- Carries one side of a small crawler's dozer blade.
- Datum: the pivot's axis, with x forward and z up.
- Pivot: a 12 mm shoulder screw in a bought bush, 16 mm outside, with a 2 mm flange toward the chassis.
- Blade: its flat back is at x 220. The arm is welded to it at about z −117.
- A closed box tube, 60 deep and 30 mm high, runs along the blade's back from arm to arm, from z −132 to −102. Its air must escape during welding and coating.
- Sideways, there are 20 mm between chassis and moving track, for arm, flange and play.
- Loads: 3 kN at each pivot in a straight push, 4.2 kN at one with the push on its corner; 1,500 N sideways on the blade in a skid turn.
- Soil and stones; 800 a year.

The 20 mm gap sets the thickness. With the 2 mm flange and 2 mm of play, a 12 mm plate still runs 4 mm clear of the track.

Thickness matters because the skid turn bends the arm flat. Each arm takes 750 N. Where the box tube begins, the plate is about 30 mm deep and the pivot lies 177 mm back along its line: 750 × 177 / (30 × 12² / 6) = 184 MPa in bending alone. Twisting adds to that, so I use S355 instead of S235.

A straight push is milder, since it runs mostly along the arm. The eye has a 15 mm radius, which leaves 7 mm round the bush. From there the arm curves down and ends 32 mm high at the blade, enough to close the box tube's end.

It is laser cut flat. The bush's seat is drilled and reamed after welding, in line with the other arm. A 6 mm hole vents the box tube.

CAD program (build123d, mm):

```python
"""Push arm. The pivot's axis lies at x 842, z 273 here, so take these off to get the brief's x and z."""

import math
from build123d import *

ARC = "arc"  # marks an outline point that an arc passes through
VENT_HOLE_D = 6  # lets the air out of a tube that is welded shut


def polar(r, degrees, about=(0, 0)):
    return about[0] + r * math.cos(math.radians(degrees)), about[1] + r * math.sin(math.radians(degrees))


BUSH_D = 16
BLADE_PIVOT = (842, 273)
BLADE_BACK = 1062
ARM_T, ARM_EYE_R, ARM_END_Z = 12, 15, (140, 172)
ARM_VENT = (1048, 161)
ARM_OUTLINE = [polar(ARM_EYE_R, 20, BLADE_PIVOT), (*polar(ARM_EYE_R, 110, BLADE_PIVOT), ARC), polar(ARM_EYE_R, 200, BLADE_PIVOT), (918, 174, ARC), (BLADE_BACK, ARM_END_Z[0]),
               (BLADE_BACK, ARM_END_Z[1]), (934, 198, ARC)]


def contour(points, plane=Plane.XY):
    """A face through corners (u, v), rounded corners (u, v, radius) and points on arcs (u, v, ARC)."""
    with BuildSketch() as sketch:
        with BuildLine():
            for k, here in enumerate(points):
                after, beyond = points[(k + 1) % len(points)], points[(k + 2) % len(points)]
                if after[-1] == ARC:
                    ThreePointArc(here[:2], after[:2], beyond[:2])
                elif here[-1] != ARC:
                    Line(here[:2], after[:2])
        make_face()
        for radius in sorted({p[2] for p in points if len(p) == 3} - {ARC}):
            corners = [p[:2] for p in points if p[2:] == (radius,)]
            fillet([v for v in sketch.vertices() if any(math.dist(c, (v.X, v.Y)) < 1e-4 for c in corners)], radius)
    return plane * sketch.sketch


def circles(d, points):
    with Locations(*points):
        Circle(d / 2, mode=Mode.SUBTRACT)


outline = ARM_OUTLINE
t = ARM_T
bores = [(BUSH_D, [BLADE_PIVOT]), (VENT_HOLE_D, [ARM_VENT])]
plane = Plane.XZ

with BuildPart() as part:
    with BuildSketch(plane):
        add(contour(outline) if isinstance(outline, list) else outline)
        for d, points in bores:
            circles(d, points)
    extrude(amount=t / 2, both=True)

result = part.part
```
